The left arm of a toy skeleton is moved only by a wire at its hand; shoulder and elbow swing freely. Datum: the shoulder's axis, which runs sideways; forward and down from there.

- The chest's flank carries a 4 mm pin with a head 6 mm across and 2 mm thick. The head's underside is 14.2 mm from the flank's raised boss.
- Elbow axis 32.5 mm below datum, with a 3 mm acetal pin, turned to 3.04 mm and knurled at one end, that must sit fast in this part.
- Forearm: a 3.3 mm tongue, rounded, reaching 5 mm above the elbow's axis. Its body is 14.5 x 10 mm and has a flat top 6.4 mm below that axis.
- The elbow must stop when still bent 20° forward, because the arm would lock straight at 8°. It must fold to 105°.
- Worst load from the hand: 3.5 N.
- In full view. Indoors; one a year.

The elbow's stop needs no extra piece: the arm's lower end is cut at 20°, so the forearm's flat top meets it face to face, 12° before the arm could lock. The front lower corner is rounded by 5 mm, which lets the forearm fold up.

The fork is 4 mm wide for the 3.3 mm tongue. Each cheek is 5.25 mm thick and reamed to 3 mm, 0.04 mm less than the pin, so it grips the pin, and 3.5 N is a light load for it. The slot reaches 6.5 mm above the elbow's axis, 1.5 mm clear of the tongue's round top. It can't be shorter: folded to 105°, the tongue's straight front just meets the slot's upper end.

At the shoulder a cap 16 mm wide has a 4.4 mm hole, which swings freely on the 4 mm pin. The pin's head is sunk in a 6.5 mm recess, and the arm has 0.5 mm of end play. The cap's outer top corner is rounded by 7 mm, and a shallow ring and panel mark the back.

It is printed in PLA on its front, so the layers run along the arm and the back comes out clean.

The part in CadQuery (millimetres):

```python
"""Left upper arm."""

import math
import cadquery as cq

PIN_D = 3
FORK_W = 4
SHOULDER_HOLE = 4.4
SHOULDER_HEAD_D, SHOULDER_HEAD_T = 6, 2
LEAD_IN = 0.3
LIMB_W, LIMB_D, LIMB_R = 14.5, 10, 1.6  # depth
PANEL_W, PANEL_DEPTH = 8, 0.4
CAP_W, CAP_UP, CAP_DOWN, CAP_R, CAP_RING = 16, 10.5, 9.5, 7, (7.4, 10)
UPPER_ARM = 32.5
ELBOW_FORK = 6.5
FOREARM_TOP = 6.4
ELBOW_RANGE = (20, 105)


def about(width):
    return -width / 2, width / 2


def cross_hole(y, z, d, xs, lead_in=LEAD_IN):
    """A hole along x from xs[0] to xs[1], with a lead-in at its first mouth."""
    mouth, along = cq.Vector(xs[0], y, z), cq.Vector(xs[1] - xs[0], 0, 0)
    hole = cq.Workplane(obj=cq.Solid.makeCylinder(d / 2, along.Length, mouth, along))
    if lead_in:
        hole = hole.union(cq.Workplane(obj=cq.Solid.makeCone(d / 2 + lead_in, d / 2, lead_in, mouth, along)))
    return hole


def panel(top, bottom):
    """The shallow field on the back of a limb."""
    return (
        cq.Workplane("XZ", origin=(0, -LIMB_D / 2, -(top + bottom) / 2))
        .rect(PANEL_W, bottom - top)
        .extrude(-PANEL_DEPTH)
        .edges("|Y")
        .fillet(2)
    )


def make_right_upper_arm():
    """The shoulder cap's round corner lies outward, at +x. The slanted end is the elbow's stop: the forearm's top meets it."""
    stop = math.radians(ELBOW_RANGE[0])
    rear, front = [(y, -UPPER_ARM - (FOREARM_TOP - y * math.sin(stop)) / math.cos(stop)) for y in about(LIMB_D)]
    limb = (
        cq.Workplane("YZ")
        .polyline([rear, front, (LIMB_D / 2, 0), (-LIMB_D / 2, 0)])
        .close()
        .extrude(LIMB_W / 2, both=True)
        .edges(cq.selectors.NearestToPointSelector((0, front[0], front[1])))
        .fillet(LIMB_D / 2)
        .faces("|X")
        .edges("not >Z")
        .fillet(LIMB_R)
    )
    cap = (
        cq.Workplane("XY", origin=(0, 0, -CAP_DOWN))
        .box(CAP_W, LIMB_D, CAP_UP + CAP_DOWN, centered=(True, True, False))
        .edges(">X and >Z")
        .fillet(CAP_R)
        .faces("|Y")
        .edges("not <Z")
        .chamfer(0.8)
    )
    fork = cq.Workplane("XY", origin=(0, 0, rear[1])).box(
        FORK_W, LIMB_D, ELBOW_FORK - UPPER_ARM - rear[1], centered=(True, True, False)
    )
    back = cq.Workplane("XZ", origin=(0, -LIMB_D / 2, 0))
    ring = (
        back.circle(CAP_RING[1] / 2)
        .circle(CAP_RING[0] / 2)
        .extrude(-2 * PANEL_DEPTH)
        .cut(  # an arch, open toward the elbow
            back.center(0, -CAP_RING[1] / 5 - CAP_DOWN / 2).rect(CAP_W, CAP_DOWN).extrude(-2 * PANEL_DEPTH)
        )
    )
    return (
        limb.union(cap)
        .cut(fork)
        .cut(panel(6.5, UPPER_ARM - ELBOW_FORK - 1))
        .cut(ring)
        .cut(cross_hole(0, 0, SHOULDER_HOLE, about(CAP_W)))
        .cut(cross_hole(0, 0, SHOULDER_HEAD_D + 0.5, (CAP_W / 2, CAP_W / 2 - SHOULDER_HEAD_T - LEAD_IN), 0))
        .cut(cross_hole(0, -UPPER_ARM, PIN_D, about(LIMB_W)[::-1]))
    )


result = make_right_upper_arm().mirror("YZ")
```
